For transport, pipe is tied down on its stand with a chain. This part, on the outside of the stand's head, holds the chain's end by one link.

Datum: the corner where the head's upright side plate meets its level ledge.
- The side plate is 6 mm steel and at least 59 mm high here. A bend of 7.5 mm radius fills the corner.
- The ledge is 38 mm wide and 6 mm thick. Its outer edge has a notch 10.5 mm wide and 6.2 mm deep.
- Chain: 1/4 in, wire about 7 mm. It is threaded through by hand, parallel to the side plate, and must lock at any link.
- Pull: 2 kN along the chain, which leaves the part sideways and rises round the pipe.
- Pipe may pass 78 mm above the ledge.
- The part is fixed on for good. 2,000 a year.

A keyhole does this with no moving part: the chain passes a wide eye, then one link slides edgewise into a narrow slot and the next link, lying across, cannot follow. The eye is a 32 mm circle, cut open towards the side plate and ledge, which close it. The slot above it is 10 mm wide and ends 44 mm up.

The part is one laser-cut outline in 10 mm S355, 38 mm wide and 52.5 mm high, so it stays inside the ledge and under the pipe. The open corner also clears the bend. A 6 mm tab on the foot drops into the ledge's notch and locates the part for welding.

If the upper joint takes the whole pull, straight across the plate's thickness, 2 kN × 13.5 mm over a 22.5 × 10 mm section gives 72 MPa. A rising pull adds at most a tenth. The outer top corner is cut away and rounded, so it does not snag.

The part in CadQuery (millimetres):

```python
"""Chain retainer. x runs out from the side plate, y up from its flange. The chain passes the eye, and a link seats in the slot."""

import cadquery as cq

PLATE_T = 6  # the stock plate nearest to 1/4 in
TIP_R = 5
LIP_W = 38
KEEPER_T, KEEPER_H, KEEPER_CUT, KEEPER_FOOT, KEEPER_TAB = 10, 52.5, 18, 14, 6  # a chain retainer on each side plate
EYE_D, EYE_AT, CHAIN_SLOT, SLOT_AT, SLOT_TOP, HOOK_Z = 32, (11, 14), 10, 13.5, 44, 30  # for a 1/4 in chain


# The plate, with its tab below the flange line and its sloped corner
blank = (
    cq.Workplane("XY")
    .polyline([
        (0, 0),
        (LIP_W - KEEPER_TAB, 0),
        (LIP_W - KEEPER_TAB, -PLATE_T),
        (LIP_W, -PLATE_T),
        (LIP_W, KEEPER_H - KEEPER_CUT),
        (LIP_W - KEEPER_CUT, KEEPER_H),
        (0, KEEPER_H),
    ])
    .close()
    .extrude(KEEPER_T / 2, both=True)
    .faces(">(1, 1, 0)")
    .edges("|Z")
    .fillet(TIP_R)
)

slot = (
    cq.Workplane("XY")
    .center(SLOT_AT, (SLOT_TOP + EYE_AT[1]) / 2)
    .slot2D(SLOT_TOP - EYE_AT[1], CHAIN_SLOT, 90)
    .extrude(KEEPER_T, both=True)
)
eye = cq.Workplane("XY").center(*EYE_AT).circle(EYE_D / 2).extrude(KEEPER_T, both=True)

# Open the eye towards the side plate and the flange
mouth = cq.Workplane("XY").rect(SLOT_AT, HOOK_Z, centered=False).extrude(KEEPER_T, both=True)
foot = cq.Workplane("XY").rect(LIP_W - KEEPER_FOOT, EYE_AT[1], centered=False).extrude(KEEPER_T, both=True)

result = blank.cut(slot).cut(eye).cut(mouth).cut(foot)
```
